Design the side wall of the housing that carries the right arm of a gym machine. It encloses cable pulleys and a latch, and users stand next to it.

Datum: the arm's pivot axis, with z = 0 at the deck's top face; x points away from the tower, y to the rear.
- The deck is 10 mm steel. Its edge is an arc of 68 mm radius about the pivot. It runs straight back to the tower at y = 68, and on a tangent to y = -58 at the front.
- The tower's flat side is at x = -125.
- A 15 mm back plate lies against the tower between those edges, down to z = -174.
- A bottom cover closes the housing. Its underside is at z = -175.5 as far as x = -66, then rises outward by 16°. Its edge should not show.

The latch puts up to 460 N m about the pivot axis into the deck, on its way to the back plate. All steel here is S235, powder coated after joining. 200 a year.

The wall has to follow the deck, hide the edge of the bottom cover, and help to tie the deck to the back plate. I make it from one strip of 2 mm mild steel, laser cut and rolled, then welded to both plates and coated with them. Joined along both, it closes the housing into a box, which is stiffer against the latch's torque than the plates alone.

The strip lies round the deck's edge, so its outside radius is 70 mm. Two flat ends run to the tower, where it stays open, since the back plate closes that side. The upper edge is flush with the deck.

The lower edge is at z = -177 near the tower and rises by 16° from x = -66. That is 1.5 mm below the cover, enough to hide its edge. The slope is cut in the flat, so rolling is the only forming.

The lower edge stands out below the cover, where users' hands can reach it, and laser cutting leaves it sharp. Both its corners are therefore rounded to 0.5 mm in the flat, before the strip is rolled.

The model, in CadQuery:

```python
"""Right shell. Its z = 0 lies 71 mm above the deck's top face; x and y are the brief's."""

from math import atan2, cos, degrees, hypot, radians, sin, sqrt, tan
import cadquery as cq

TOWER_W = 388
MAIN_BEARING = (25, 47, 12)
WASHER_T = 3
SHOULDER = 3
CUP_L = MAIN_BEARING[2] + SHOULDER
PIVOT_X = 319
ARM_H = 100
WALL_X = TOWER_W / 2 - PIVOT_X
MOUNT_R = 70
MOUNT_FRONT_Y = -60
SHELL_T = 2
DECK_Z = -ARM_H / 2 - CUP_L - 2 * WASHER_T
RIM_Z = -248
KNEE_X = -66
RIM_SLOPE = 16
RIM_R = 0.5


def polar(r, angle):
    return r * cos(radians(angle)), r * sin(radians(angle))


def mount_plan(inset, back=WALL_X):
    """The outline of the housing: round the pivot, and narrowing at the front to the tower's flat side."""
    r, corner = MOUNT_R - inset, (back, MOUNT_FRONT_Y + inset)
    touch = polar(r, degrees(atan2(corner[1], corner[0])) + degrees(atan2(sqrt(hypot(*corner) ** 2 - r * r), r)))
    return (
        cq.Workplane("XY", origin=(0, 0, DECK_Z))
        .moveTo(0, r)
        .threePointArc((r, 0), touch)
        .lineTo(*corner)
        .lineTo(back, r)
        .close()
    )


# The rim is level near the tower and rises outward from the knee
run = 2 * MOUNT_R - KNEE_X
below_rim = (
    cq.Workplane("XZ")
    .polyline([
        (KNEE_X, RIM_Z),
        (KNEE_X + run, RIM_Z),
        (KNEE_X + run, RIM_Z + run * tan(radians(RIM_SLOPE))),
    ])
    .close()
    .extrude(2 * MOUNT_R, both=True)
)
block = mount_plan(0).extrude(RIM_Z - DECK_Z).cut(below_rim)

# All upright faces but the back one, thickened inwards
sides = block.faces().filter(lambda f: abs(f.normalAt().z) < 0.01 and f.normalAt().x > -0.9).vals()
walls = [cq.Solid.makeSolid(f.thicken(-SHELL_T).Shells()[0]) for f in sides]
shell = walls[0].fuse(*walls[1:]).clean()

# Hands can reach the rim, so both its corners are rounded; the short edges across the sheet stay
rim = [e for e in shell.Edges() if e.BoundingBox().zmax < DECK_Z - 1 and e.Length() > 2 * SHELL_T]
shell = shell.fillet(RIM_R, rim)

result = cq.Workplane(obj=shell)
```
